- Separates the three incoming phases at the isolator of a 400 V cabinet. These terminals stay live when the isolator is off.
- Datum: the isolator's middle, with heights from its axis and depths from the front of the steel plate behind it.
- Terminals: 38.1 mm wide at 70 mm pitch, ending 102 mm up. The feeder's lugs reach to about 162 mm; above them the cores are insulated.
- Isolator housing: its top edge is 60 mm up.
- A clear front shroud carries this part and is removed forward together with it. Its flat inner face is 88 mm in front of the steel and 204 mm wide, from 61 to 262 mm up.
- Steel stands behind the terminals over the whole height.
- 400 V, 6 kV impulse; no mechanical load beyond a slipping tool or a pushed core.
- Electricians must see the lugs through it.
- Air up to 55 °C. One per cabinet, 600 a year.

Neighbouring terminals are 32 mm apart, enough air for 400 V, but a dropped spanner or a loose strand could bridge them. Two walls are needed, and I make both from one U of 2 mm sheet. Its crown gives a flat of about 64 × 134 mm to glue to the shroud, so no screw stands among live parts.

The legs are centred 35 mm either side of the middle, 15 mm from the terminals on both sides. They end 1 mm in front of the steel, so the shroud seats on its own feet and not on the barrier.

The part starts 1 mm above the isolator's housing and ends 195 mm up. That is about 33 mm past the lugs, where the cores' own insulation takes over.

Clear flame-retardant polycarbonate lets the lugs be inspected, withstands a knock from a tool and bends to a 2 mm inside radius. The blank is a plain rectangle, die-cut and then bent twice.

The part in build123d (millimetres):

```python
"""Phase barrier. Bonded into the line shroud; its legs stand between the phases"""

import math
from build123d import *

HEIGHT = 1400
SILL_CUT = 18
POLE_PITCH = 70
SWITCH_Z = 1118
SHELL_Y = 60
SHELL_H = 44
SHROUD_T = 2
SHROUD_Y, BARRIER_END = (SHELL_Y + 1, HEIGHT - SILL_CUT - 2 - SWITCH_Z), 195  # the line shroud ends 100 above the feeder's lugs
ADD = Mode.ADD
X, Y, Z = Vector(1, 0, 0), Vector(0, 1, 0), Vector(0, 0, 1)


def across(axis, at):
    """The sketch plane square to an axis; its coordinates are (y, z), (x, z) or (x, y)."""
    return {"X": Plane.YZ.offset(at), "Y": Plane.XZ.offset(-at), "Z": Plane.XY.offset(at)}[axis]


def push(sketch, axis, start, end, mode=ADD, taper=0):
    """Extrudes a sketch from start to end; a positive taper narrows it on the way."""
    way = {"X": X, "Y": Y, "Z": Z}[axis] * math.copysign(1, end - start)
    extrude([f if f.normal_at().dot(way) > 0 else -f for f in sketch.faces()], abs(end - start), dir=way, taper=taper, mode=mode)


def outline(plane, corners):
    """A closed sketch through corners (u, v) or (u, v, radius)."""
    with BuildSketch(plane) as shape:
        Polygon(*[c[:2] for c in corners], align=None)
        for u, v, r in (c for c in corners if len(c) > 2):
            fillet(shape.vertices().sort_by_distance((u, v, 0))[0], r)
    return shape.sketch


def prism(corners, start, end, axis="Z", mode=ADD):
    push(outline(across(axis, start), corners), axis, start, end, mode)


def strip(path, t, start, end, axis, r=None):
    """A bent strip whose middle line runs through path; r is the inside radius."""
    r, points, sides = r or t, [Vector(p) for p in path], ([], [])
    ways = [(b - a).normalized() for a, b in zip(points, points[1:])]
    for p, u, v in zip(points, ways[:1] + ways, ways + ways[-1:]):
        mitre, turn = Z.cross(u + v) * (t / 2 / (1 + u.dot(v))), u.cross(v).Z
        for s, side in zip((1, -1), sides):
            q = p + mitre * s
            side.append((q.X, q.Y, r if turn * s > 0 else r + t) if abs(turn) > 1e-6 else (q.X, q.Y))
    prism(sides[1] + sides[0][::-1], start, end, axis)


side, high = POLE_PITCH / 2, 2 * SHELL_H - SHROUD_T / 2
with BuildPart() as barrier:
    strip([(-side, 1), (-side, high), (side, high), (side, 1)], SHROUD_T, SHROUD_Y[0], BARRIER_END, "Y")

result = barrier.part
```
